The motors, battery and main board of a pool robot sit in one dry tub, 3 m under water (30 kPa). Design the tub; a separate cover closes it at height 116. Datum: robot's middle, heights from the pool floor, mm.

- Two gear motors, 36 diameter and 95.5 long, faces at x ±98, axes at y 53.8, height 78.9.
- Their housings plug in from both ends: 42 spigot with a 2.5 O-ring, flange at x ±114.5, four 3.5 screws on a 63 circle.
- Battery 131 × 67 × 38, 0.7 kg, centred at y 9.4. Above it a tray, its feet at height 31, screws at (±78, -12 and 20).
- Ballast, 170 × 26, at y 61, height 33, screws at x ±55.
- Chassis bosses at (±125, -18 and 72), height 27. The chassis locates the housings, not the tub.
- Room: chassis floor at 17; y -42 to 82, and to 94 above height 100.
- 20,000 a year.

Two motors back to back take 196 mm from face to face, so the tub is 208 × 112.5 mm outside and 96.5 deep. PBT-GF30 keeps its size in water, which the seals depend on. With 4 mm walls the floor sees about 0.5 × 0.03 × 104² / 4² = 10 MPa.

The rim has a groove 3.8 wide and 2.35 deep for a 3 mm cord, squeezed by 22%. Sixteen cored screw places, at most 46 mm apart, keep the cover down on it.

At each end a collar forms the O-ring's seat: 46 mm against the 42 mm spigot leaves 2 mm for a 2.5 mm cord. Four ribbed bosses beside it take the housing's screws.

Since the chassis locates the housings, the feet have wide open slots and the tub follows before it is screwed down. Inside, bosses carry tray and ballast, and low fences hold the battery with 0.7 mm of play.

The mould draws upward; one slide at each end forms collar, bosses and feet.

The model, in CadQuery:

```python
"""Motor box."""

import math
import cadquery as cq

DRAFT = 1.0
RIB_DRAFT = 0.6  # of ribs and core pins
PILOT = {2.2: 1.7, 2.9: 2.3, 3.5: 2.7, 4.2: 3.3}  # cored holes for thread-forming screws
CLEAR = {2.2: 2.5, 2.9: 3.3, 3.5: 3.9, 4.2: 4.6}
BOSS = {2.2: 4.8, 2.9: 6.2, 3.5: 7.5, 4.2: 8.6}
SIDES = (1, -1)
AXLE_Y = 104
WHEEL_R = 73.5
BELT = 4.3  # thickness of the track's belt
TRACK_RIB = 4.5
TRACK_R = WHEEL_R - 0.8
AXLE_Z = TRACK_R + BELT + TRACK_RIB
MODULE = 1.5
RING_TEETH = 85
PINION_TEETH = 18
MESH_R = MODULE * (RING_TEETH - PINION_TEETH) / 2
MOTOR_ANGLE = 183  # about the driven axle
BOX_X = 104
BOX_Y = (-30.5, 82)
BOX_Z = (19.5, 116)
BOX_WALL = 4
BOX_R = 7
GROOVE = (3.8, 2.35)
BOX_SCREWS = [(x, y) for x in (-92, -46, 0, 46, 92) for y in (BOX_Y[0] - 6.5, BOX_Y[1] + 6.5)] + [(s * (BOX_X + 6.5), y) for s in SIDES for y in (-14, 22, 56)]
BOX_FEET = [(s * 125, y) for s in SIDES for y in (-18, 72)]
FOOT_Z = 27
SPIGOT_D = 42
RING_SEAT = (23, 1.2, 4.6)  # for a 42 x 2.5 O-ring: radius, depth of the lead-in, depth
COLLAR_X = 114.5
HOUSING_PCD = 63
BATTERY = (131, 67, 38)
BATTERY_Y = 9.4
BATTERY_PLAY = 0.7  # each way
TRAY_FOOT = 31
TRAY_SCREWS = [(s * 78, y) for s in SIDES for y in (-12, 20)]
BALLAST_AT = (61, 33)
BALLAST_SCREWS = (-55, 55)
BOX_FLOOR = BOX_Z[0] + BOX_WALL


def tan(degrees):
    return math.tan(math.radians(degrees))


def polar(radius, degrees, centre=(0, 0)):
    return centre[0] + radius * math.cos(math.radians(degrees)), centre[1] + radius * math.sin(math.radians(degrees))


def spot(axis, uv, w):
    """A point given across an axis, (x, y) or (y, z), and along it."""
    return cq.Vector(*{"z": (uv[0], uv[1], w), "x": (w, uv[0], uv[1])}[axis])


def ring_of(points, radius=0):
    wire = cq.Wire.makePolygon(points, close=True)
    return wire.fillet2D(radius, wire.Vertices()) if radius else wire


def peg(d, start, end, at=(0, 0), axis="z", draft=DRAFT):
    """A round boss or core pin, d across at its start, which narrows by the draft toward its end."""
    length = abs(end - start)
    return cq.Solid.makeCone(d / 2, d / 2 - length * tan(draft), length, spot(axis, at, start), spot(axis, (0, 0), end - start))


def pilot(size, mouth, end, at=(0, 0), axis="z"):
    """The cored hole of a thread-forming screw."""
    return peg(PILOT[size] + 0.1, mouth, end, at, axis, RIB_DRAFT)


def block(u, v, start, end, axis="z", r=0, draft=DRAFT):
    """A pad, rib or pocket that spans u and v at its start and narrows by the draft toward its end."""
    (u0, u1), (v0, v1), wires = sorted(u), sorted(v), []
    for w, k in ((start, 0), (end, abs(end - start) * tan(draft))):
        corners = (u0 + k, v0 + k), (u1 - k, v0 + k), (u1 - k, v1 - k), (u0 + k, v1 - k)
        wires.append(ring_of([spot(axis, p, w) for p in corners], r and r - k))
    return cq.Solid.makeLoft(wires, True)


def about(middle, width):
    return middle - width / 2, middle + width / 2


def group(solids):
    return cq.Workplane("XY").newObject(solids)


def mirrored(*solids):
    return group([*solids, *(s.mirror("YZ") for s in solids)])


MOTOR_AT = polar(MESH_R, MOTOR_ANGLE, (AXLE_Y, AXLE_Z))


def box_plan(grow, start, end, draft=DRAFT):
    return block(about(0, 2 * (BOX_X + grow)), (BOX_Y[0] - grow, BOX_Y[1] + grow), start, end, r=max(BOX_R + grow, 1), draft=draft)


def housing_screws():
    return [polar(HOUSING_PCD / 2, 45 + 90 * k, MOTOR_AT) for k in range(4)]


CORD_AT = 0.2  # the cord's middle line, outside the wall's face


def ring_seat():
    """The bore for a spigot with its O-ring; its mouth, with a lead-in, lies at the right collar's face."""
    radius, lead_in, depth = RING_SEAT
    bore = SPIGOT_D / 2 + 0.3
    return (
        cq.Workplane("XY", origin=(COLLAR_X, *MOTOR_AT))
        .polyline([(0, 0), (0, radius + 0.7), (-lead_in, radius), (-depth, radius), (-depth, bore), (-19, bore - 0.15), (-19, 0)])
        .close()
        .revolve(360, (0, 0), (1, 0))
        .val()
    )


END_BOSS = 9.2  # the bosses at the box's ends stop short of the collars


def box_pilots():
    return [pilot(3.5, BOX_Z[1], BOX_Z[1] - (11 if abs(x) < BOX_X else END_BOSS), (x, y)) for x, y in BOX_SCREWS]


def box_foot(x, y):
    slot_d = CLEAR[4.2] + 1
    slot = cq.Workplane("XY", origin=(x + 5.5, y, FOOT_Z - 1)).slot2D(10 + slot_d, slot_d).extrude(5)
    foot = (
        cq.Workplane("XY", origin=(BOX_X - 4, y, FOOT_Z))
        .box(x + 5 - (BOX_X - 4), 14, 3, centered=(False, True, False))
        .cut(slot)
    )
    for s in SIDES:
        gusset = (
            cq.Workplane("XZ", origin=(0, y + s * 6, 0))
            .polyline([(BOX_X - 4, FOOT_Z + 1), (x - 5, FOOT_Z + 1), (x - 5, FOOT_Z + 3), (BOX_X - 4, FOOT_Z + 16)])
            .close()
            .extrude(1, both=True)
        )
        foot = foot.union(gusset)
    return foot.intersect(group([block(about(y, 14.2), (FOOT_Z - 1, 60), BOX_X - 4, x + 6, "x", draft=0.5)])).val()


bottom, top = BOX_Z
tub = (
    cq.Workplane(obj=box_plan(0, top, bottom))
    .union(group([box_plan(10.5, top, top - 3), box_plan(3.8, top, top - 5.2)]))
    .union(group([peg(BOSS[3.5], top - 1, top - 13.5, (x, y)) for x, y in BOX_SCREWS if abs(x) < BOX_X]))
    .union(group([block(about(x, 2), (y, BOX_Y[y > 0] - math.copysign(2, y)), top - 1, top - 11) for x, y in BOX_SCREWS if abs(x) < BOX_X]))
    .union(mirrored(*(block(about(y, BOSS[3.5] - 1), (top - END_BOSS, top - 1), BOX_X - 2, x + 3.6, "x") for x, y in BOX_SCREWS if x > BOX_X)))
)

# a collar and four bosses for each drive housing
rib = block((SPIGOT_D / 2 + 4, HOUSING_PCD / 2 - 2.5), about(0, 2.2), BOX_X - 3, BOX_X + 8.5, "x")
ribs = [rib.rotate(cq.Vector(0, 0, 0), cq.Vector(1, 0, 0), 45 + 90 * k).translate(cq.Vector(0, *MOTOR_AT)) for k in range(4)]
tub = tub.union(
    mirrored(peg(SPIGOT_D + 10.5, BOX_X - 3, COLLAR_X, MOTOR_AT, "x"), *(peg(BOSS[3.5], BOX_X - 3, COLLAR_X, at, "x") for at in housing_screws()))
).union(mirrored(*ribs))

# wide slots let the box follow the drives' noses
for x, y in BOX_FEET:
    if x > 0:
        tub = tub.union(mirrored(box_foot(x, y)))

groove = box_plan(CORD_AT + GROOVE[0] / 2, top, top - GROOVE[1], 0).cut(box_plan(CORD_AT - GROOVE[0] / 2, top, top - 3, 0))
tub = (
    tub.cut(group([box_plan(-BOX_WALL, top, BOX_FLOOR)]))
    .cut(group([groove]))
    .cut(mirrored(ring_seat()))
    .cut(mirrored(*(pilot(3.5, COLLAR_X, COLLAR_X - 11, at, "x") for at in housing_screws())))
    .cut(group(box_pilots()))
)

# floor: bosses of tray and ballast, a fence for the battery
posts = [(at, TRAY_FOOT, 2.9) for at in TRAY_SCREWS] + [((x, BALLAST_AT[0]), BALLAST_AT[1], 4.2) for x in BALLAST_SCREWS]
tub = (
    tub.union(group([peg(BOSS[size], BOX_FLOOR - 1, z, at) for at, z, size in posts]))
    .cut(group([pilot(size, z, BOX_FLOOR - 0.5, at) for at, z, size in posts]))
    .union(group([block((-60, 60), about(BATTERY_Y + BATTERY[1] / 2 + BATTERY_PLAY + 1.1, 2.2), BOX_FLOOR - 1, BOX_FLOOR + 11)]))
    .union(mirrored(block(about(BATTERY[0] / 2 + BATTERY_PLAY + 1.1, 2.2), (-6, 14), BOX_FLOOR - 1, BOX_FLOOR + 13, draft=RIB_DRAFT)))
)

result = tub
```
